- The base on which a slope mower's front track wheel slides to tension the track.
- Datum: the wheel's axle; sizes run back from it, and sideways from the track's middle.
- It lies on a steel beam whose top begins 183 mm back and is flat for 118 mm of its 140 mm width.
- On it stand a fork, whose 140 mm wide cross web lies 97 to 102 mm back, and a 50 mm square tube from 102 to 407 mm with a 5 mm end cap. All are mild steel.
- The beam has four M10 weld nuts, 268 and 368 mm back and 42 mm to either side.
- Travel: 50 mm back and 25 forward, then clamped from above.
- Worst load at the axle, 67 mm above the beam: 4.5 kN back and 1.5 kN down.
- Mud and water.
- 800 a year.

This is a flat plate that has to slide, clamp and carry a fork. I make it of 6 mm S235, laser-cut, and weld it under tube and fork.

Its body is 116 mm wide, so it lies on the beam's flat top and not on the bends. Toward the front it widens to 140 over 50 mm, as wide as the fork. That lets the lower edge of the fork's web be welded over its whole width; at 116 its ends would hang free. The head runs on 20 mm ahead of the web's back, which leaves room for a weld in front too.

Four slots, 11 mm wide and 86 long, give the M10 bolts their 75 mm of travel. They reach 50 mm forward of each bolt and 25 back, as the plate moves the other way. Bands of 14 mm remain between the slots and 10.5 at the edges. The plate is 330 mm long and ends flush with the tube's cap.

The part in OpenSCAD (millimetres):

```openscad
// Slide foot. Its head is as wide as the fork, and holds the lower edge of the fork's web.
//
// The wheel's axle is at y = IDLER_Y, about -618, and +y runs back; z = 0 is the beam's top.

$fn = 96;
eps = 0.01;

SIDES = [1, -1];  // left, right
CLEAR_10 = 11;  // clearance hole
BEAM_W = 140;
FORK_L = 102;
SLIDER_L = 305;
SLIDER_CAP_T = 5;
FOOT_T = 6;
FOOT_W = 116;
FOOT_R = 8;
FOOT_HEAD_L = 20;  // ahead of the back of the fork's web
FOOT_HEAD_TAPER = 50;  // behind it
FORK_BOLT_X = 42;
FORK_BOLT_Y = [-350, -250];
FORK_TRAVEL = [50, 25];  // back, to lift the track's horns over the idler; forward, to tension it

IDLER_Y = -618.354;  // the idler stands where the track is taut
SLIDER_Y = IDLER_Y + FORK_L;
SLIDER_END = SLIDER_Y + SLIDER_L + SLIDER_CAP_T;

// A slot along y that reaches the first travel toward -y from the origin, and the second toward +y.
module slot(travel, width) {
    hull()
        for (y = [-travel[0], travel[1]])
            translate([0, y]) circle(d = width);
}

// Rounds all corners, outer and inner.
module rounded(r) {
    offset(r = r) offset(delta = -r)
        offset(r = -r) offset(delta = r)
            children();
}

half = [
    [FOOT_W / 2, SLIDER_END],
    [FOOT_W / 2, SLIDER_Y + FOOT_HEAD_TAPER],
    [BEAM_W / 2, SLIDER_Y],
    [BEAM_W / 2, SLIDER_Y - FOOT_HEAD_L]
];

module foot() {
    difference() {
        linear_extrude(FOOT_T)
            rounded(FOOT_R)
                polygon(concat(half, [for (k = [len(half) - 1 : -1 : 0]) [-half[k][0], half[k][1]]]));

        for (s = SIDES, y = FORK_BOLT_Y)
            translate([s * FORK_BOLT_X, y, -eps])
                linear_extrude(FOOT_T + 2 * eps)
                    slot(FORK_TRAVEL, CLEAR_10);
    }
}

foot();
```
